- The top of a pedestal that guides a lifting table. Datum: pedestal centre; x to the rear, y to the left.
- Four ball bushes at x ±43, y ±61: 21 mm body, flange on top, four M4 on a 32 mm circle at 45°.
- A 40 mm push tube moves through at (0, −8). A motor brake, 48 mm across, stands through at (0, 46).
- It rests on two walls, 8 mm thick, at x ±58.5, with M4 threads at y −30, 0 and 30.
- A sheet cover touches its front at x −62.5 and its sides at y ±77.5.
- A pan holder is screwed to both sides with M3 at x 49 and 59.5, 3 mm above the underside.
- An M8 sensor looks up at (36, −25). Two 25 mm rubber buffers stand on top at x ±38.
- Load: 100 N on the table, 72 mm off centre. 120 a year.

The four bushes must be parallel and at exact centres, or the lift binds. So their 21 mm seats are bored in one set-up, in one 12 mm plate of 6061-T6, milled and anodised.

The load's moment is 100 N × 72 mm = 7.2 N m, or 1.8 N m at each bush. The flange screws reach 10 mm into their M4 threads, 2.5 diameters.

The tube gets a 42 mm hole and the brake one of 52, with 1 and 2 mm of air all round. They leave a 7 mm web between them.

In each side the M3 hole at x 49 is only 6.5 mm deep, because from 7 mm on it would break into the bush's seat. The one at 59.5 passes beside the seat and goes 10 deep. The outline is 125 × 155 mm and backs the cover.

The part in CadQuery (millimetres):

```python
"""Pedestal top."""

from math import cos, radians, sin
import cadquery as cq

SHEET = 1.5
PLATE_T = 12
NUT_FLANGE_D = 40
BRAKE_D = 48
BELT_CENTRES = 54
SENSOR_D = 8
PEDESTAL_L = 128
PEDESTAL_W = 158
CORE_L = PEDESTAL_L - 2 * SHEET
CORE_W = PEDESTAL_W - 2 * SHEET
WALL_T = 8
WALL_TOP_SCREWS = (-30, 0, 30)
WALL_X = (CORE_L - WALL_T) / 2
LIFT_SCREW_Y = -8
LIFT_MOTOR_Y = LIFT_SCREW_Y + BELT_CENTRES
LIFT_RODS = [(x, y) for x in (-43, 43) for y in (-61, 61)]
LIFT_BUSH = (21, 46, 32, 32)
LIFT_SENSOR = (36, -25)
BRAKE_WELL = BRAKE_D + 4
HOLDER_T = 6
EAR_SCREW_XS = (49, 59.5)
CLEARANCE = {3: 3.4, 4: 4.5, 5: 5.5, 6: 6.6}
LEAD_IN = 0.5


def ring(pcd, angles=(45, 135, 225, 315)):
    return [(pcd / 2 * cos(radians(a)), pcd / 2 * sin(radians(a))) for a in angles]


def around(centres, pattern):
    return [(a + u, b + v) for a, b in centres for u, v in pattern]


LIFT_BUSH_SCREWS = around(LIFT_RODS, ring(LIFT_BUSH[3]))
WALL_TOPS = [(x, y) for x in (-WALL_X, WALL_X) for y in WALL_TOP_SCREWS]


top = (
    cq.Workplane("XY")
    .rect(CORE_L, CORE_W)
    .extrude(PLATE_T)
    .edges("|Z")
    .fillet(2)
    .faces(">Z")
    .workplane(origin=(0, 0, PLATE_T))
    .pushPoints([(0, LIFT_SCREW_Y)])
    .hole(NUT_FLANGE_D + 2)
    .pushPoints([(0, LIFT_MOTOR_Y)])
    .hole(BRAKE_WELL)  # the motor's brake stands in it
    .pushPoints(LIFT_RODS)
    .cskHole(LIFT_BUSH[0], LIFT_BUSH[0] + 2 * LEAD_IN, 90)
    .pushPoints(LIFT_BUSH_SCREWS)
    .hole(4)
    .pushPoints(WALL_TOPS)
    .hole(CLEARANCE[4])
    .pushPoints([LIFT_SENSOR])
    .hole(SENSOR_D)
)
for x, depth in zip(EAR_SCREW_XS, (6.5, 10)):
    ear_hole = (
        cq.Workplane("XZ", origin=(0, CORE_W / 2, 0))
        .moveTo(x, HOLDER_T / 2)
        .circle(3 / 2)
        .extrude(depth)
    )
    top = top.cut(ear_hole).cut(ear_hole.mirror("XZ"))

result = top
```
